Needed 800 times a year, this cover closes the wiring on the flat top of a 50 mm wide rotary module and holds its connectors against the pull of their cables, indoors. Measured from its rear edge and centre line, two M12 panel plugs sit at 10 mm, 10.5 to each side; their 15.2 mm necks have flats 13.8 apart, with a 17.5 mm flange below the panel, a nut 18 across flats above it, and tops 25.5 above the flat. A sensor with an M5 x 0.5 stem stands at 21 on the centre line, its 6.5 mm barrel starting 8.5 up, and underneath, 1 mm motor leads at 230 V and an earth screw 1.8 high at 47 must stay apart from the encoder's wires, which come up at 28.6. The leads' connector, 5.2 wide and 7.5 off the centre line, stands 1.6 above the flat from 18.7 to 26.7, and a nut 7 across flats locks the sensor's stem from below. The flat has M2.5 threads for the cover, one at 3.4 on the centre line and two at 50.3, 12.5 to each side.

The plugs need height and the wires need only a lid, so the cover is two towers 9 mm high with a tongue 3 mm thick running forward. It is milled from flat 6061-T6 bar, underside first.

Each tower has a 2.5 mm roof over an 18 mm room for the plug's flange. The plug holes repeat the two flats with 0.2 mm of play, so the plug cannot turn when its nut or a cable is tightened. A notch 4.8 mm deep between the towers clears the sensor's barrel; the stem screws into the tongue, which allows its depth to be set.

Two separate channels, 2 mm deep, run along the underside. They clear the earth screw by 0.2, leave a 1 mm roof, and keep at least 2 mm of metal between motor leads and encoder wires. Three countersunk M2.5 screws hold the cover, one between the towers and two at the front.

The model, in build123d:

```python
"""Plug cover."""

from build123d import *

REAR_L = 32
FINE_BREAK = 0.2
CLEAR = {2: 2.2, 2.5: 2.7, 3: 3.2}
TAB_Y = -5.8
TAB_WAY_W = 17
SENSOR_X = 21
SENSOR_M = 5
WAY_R = 2.5
WINDOW_X = 26.3
WINDOW_NEAR, WINDOW_FAR = TAB_Y - TAB_WAY_W / 2, TAB_Y + TAB_WAY_W / 2
TROUGH_FAR = -5.2
TRENCH_Y = 7.5
TRENCH_W = 5.6
TRENCH_NEAR, TRENCH_FAR = TRENCH_Y - TRENCH_W / 2, TRENCH_Y + TRENCH_W / 2
COVER_L, TONGUE_W, TONGUE_T, TONGUE_CORNER = 53.3, 31, 3, 1.5
TOWER_L, TOWER_W, TOWER_H, TOWER_CORNER, TOWER_BLEND = 21, 43, 9, 6, 4
TOWER_NOTCH, TOWER_NOTCH_R, TOWER_EDGE_R = 6, 3, 2
PLUG_X = 10
PLUG_Y = 10.5
COVER_SCREW_X, COVER_SCREW_Y, TOWER_SCREW_X = 50.3, 12.5, 3.4
COVER_SINK_D = 5.5
PANEL_T, PLUG_ROOM_D, SENSOR_SINK_D = 2.5, 18, 5.4
CHANNEL_DEPTH = 2
MOTOR_CHANNEL = [(PLUG_X, TRENCH_NEAR), (36, TRENCH_NEAR), (36, -3.5), (51, -3.5), (51, 6), (47, TRENCH_FAR), (PLUG_X, TRENCH_FAR)]
ENCODER_CHANNEL = [(PLUG_X, WINDOW_NEAR), (REAR_L, WINDOW_NEAR), (REAR_L, WINDOW_FAR), (WINDOW_X, WINDOW_FAR), (WINDOW_X, -1), (22, TROUGH_FAR), (PLUG_X, TROUGH_FAR)]
PG9_D = 15.2
PG9_FLATS = 13.8
LOW = (Align.CENTER, Align.CENTER, Align.MIN)


def at(points, z):
    return [(x, y, z) for x, y in points]


COVER_HOLES = [(COVER_SCREW_X, -COVER_SCREW_Y), (COVER_SCREW_X, COVER_SCREW_Y)]
PLUGS = [(PLUG_X, -PLUG_Y), (PLUG_X, PLUG_Y)]


def tower_outline(blend=False):
    """Both towers as one outline, notched at the front; with blend, the tongue takes the notch's place."""
    side, shoulder = TOWER_W / 2, TOWER_W / 2 - TOWER_CORNER
    if blend:
        front = [(COVER_L - TONGUE_CORNER, TONGUE_W / 2), (COVER_L, TONGUE_W / 2 - TONGUE_CORNER)]
    else:
        front = [(TOWER_L, TOWER_NOTCH)]
    half = [(0, shoulder), (TOWER_CORNER, side), (TOWER_L - TOWER_CORNER, side), (TOWER_L, shoulder), *front]
    notch = [] if blend else [(TOWER_L - TOWER_NOTCH, 0)]
    with BuildSketch() as outline:
        Polygon(*[(x, -y) for x, y in half], *notch, *half[::-1], align=None)
        corners = outline.vertices().filter_by_position(Axis.X, TOWER_L - 0.1, TOWER_L + 0.1)
        fillet(corners, TOWER_BLEND if blend else TOWER_EDGE_R)
        if not blend:
            fillet(outline.vertices().filter_by_position(Axis.Y, -0.1, 0.1), TOWER_NOTCH_R)
    return outline.sketch


def channel_outline(corners):
    with BuildSketch() as outline:
        Polygon(*corners, align=None)
        fillet(outline.vertices(), WAY_R)
    return outline.sketch


def pg9_outline(play=0.0):
    """The plug's neck: its two flats keep it from turning."""
    with BuildSketch() as outline:
        Circle((PG9_D + play) / 2)
        Rectangle(PG9_FLATS + play, 2 * PG9_D, mode=Mode.INTERSECT)
    return outline.sketch


PLUG_PLAY = 0.2

with BuildPart() as cover:
    for outline, height in ((tower_outline(blend=True), TONGUE_T), (tower_outline(), TOWER_H)):
        extrude(outline, height)
        chamfer(cover.edges().group_by(Axis.Z)[-1], FINE_BREAK)
    # Rooms for the plugs' flanges, and a channel each for the motor's leads and the encoder's wires
    with Locations(*PLUGS):
        Cylinder(PLUG_ROOM_D / 2, TOWER_H - PANEL_T, align=LOW, mode=Mode.SUBTRACT)
    for corners in (MOTOR_CHANNEL, ENCODER_CHANNEL):
        extrude(channel_outline(corners), CHANNEL_DEPTH, dir=(0, 0, 1), mode=Mode.SUBTRACT)
    with BuildSketch():
        with Locations(*PLUGS):
            add(pg9_outline(PLUG_PLAY))
    extrude(amount=TOWER_H, mode=Mode.SUBTRACT)
    with Locations((SENSOR_X, 0, TONGUE_T)):  # M5 x 0.5
        CounterSinkHole(SENSOR_M / 2, SENSOR_SINK_D / 2, counter_sink_angle=90)
    with Locations(*at(COVER_HOLES, TONGUE_T), (TOWER_SCREW_X, 0, TOWER_H)):
        CounterSinkHole(CLEAR[2.5] / 2, COVER_SINK_D / 2, counter_sink_angle=90)

result = cover.part
```
